Between the two front arms of a quadcopter frame lies an open angle that needs a filler, so that the plates above and below can be clamped there without bending. The arms are 7.5 mm phenolic laminate. From the frame's centre (x right, nose toward -y, mm), their facing edges run from (±3, -14.6) to (±22.2, -29.8). M3 screws at (±16.2, -32) squeeze the stack with about 1,000 N each. The plate above has slots 3.2 mm wide at x = ±15.4, from y = -66 to -42, and at x = ±4, from y = -45.5 to -34, which should stay open. 10,000 a year, for a light and cheap product.

Thickness matters most: a filler thinner than the arms would let the plates bend, and a thicker one would take the clamping off the arms. So it is routed from the same 7.5 mm phenolic sheet as they are, and follows that sheet's thickness.

Its flanks run parallel to the arms with 0.2 mm of play, so it drops in freely yet soon stops an arm that swings forward. The tip is cut blunt, 6 mm wide, since a sharp point would chip.

The piece is 44.4 mm wide and about 33 mm long, enough to surround both 3.2 mm screw holes. Outboard of x = ±13.5 it is cut back to y = -37, which clears the outer slots and leaves 3.4 mm of laminate ahead of the screw holes. A wider front with a window under each outer slot would still lay a rim about 2.8 mm wide across it, with only some 17 mm of the slot's 24 mm clear ahead, and the window's inner edge would cover 0.7 mm of the slot's width. A middle window lies under the inner slots and saves mass. Its front edge is at y = -46, which leaves a rim of 2 mm; at y = -45 it would cover the front 0.5 mm of each inner slot. So the wedge leaves all four slots open.

The clamp plate underneath still covers about 5 mm of each outer slot, at its rear end, and the front 0.5 mm of each inner one. Its designer is asked to cut it back to y = -37 outboard of x = ±13.5 too, and to move the front edge of its middle window to y = -46.

The model, in build123d:

```python
"""Wedge. Fills the angle between the front arms."""

import math
from build123d import *

ARM_T = 7.5
M3_CLEAR = 3.2
MOTOR_X, MOTOR_Y = 166, 134
ARM_ANGLE = 38.5
ARM_W = 16
ROOT_GAP = 0.2                      # play between each flank and its arm
FRONT_POST = (16.2, -32)
CHIN_Y = -48
WEDGE_W = 22.2
WEDGE_FRONT = [(13.5, CHIN_Y, 2), (13.5, -37, 2), (WEDGE_W, -37, 2)]       # cut back clear of the outer slot
CHIN_WINDOW = [(9.5, -46, 2), (9.5, -36, 3), (4, -27, 2)]                  # under the inner slots
WEDGE_TIP = 3                       # half the width of its blunt tip


def edge_y(x, offset):
    """The frame's y, at x, of a line that runs `offset` behind the rear right arm's centre line."""
    angle = math.radians(ARM_ANGLE)
    return MOTOR_Y - (MOTOR_X - x) * math.tan(angle) + offset / math.cos(angle)


def pair(x, y):
    return [(x, y), (-x, y)]


def both_sides(half):
    """A whole outline from its right half."""
    return [*half, *[(-x, *rest) for x, *rest in reversed(half) if x]]


def rounded(corners):
    """The face inside corners (x, y, radius)."""
    with BuildSketch(mode=Mode.PRIVATE) as sketch:
        with BuildLine():
            Polyline([corner[:2] for corner in corners], close=True)
        make_face()
        for x, y, radius in corners:
            if radius:
                fillet(sketch.vertices().sort_by_distance((x, y, 0))[0], radius)
    face = sketch.face()
    return face if face.normal_at().Z > 0 else -face


flank = [(x, -edge_y(x, ARM_W / 2 + ROOT_GAP), 1) for x in (WEDGE_W, WEDGE_TIP)]
with BuildPart() as wedge:
    with BuildSketch():
        add(rounded(both_sides([*WEDGE_FRONT, *flank])))
        add(rounded(both_sides(CHIN_WINDOW)), mode=Mode.SUBTRACT)
    extrude(amount=ARM_T)
    with Locations(*pair(*FRONT_POST)):
        Hole(M3_CLEAR / 2)

result = wedge.part
```
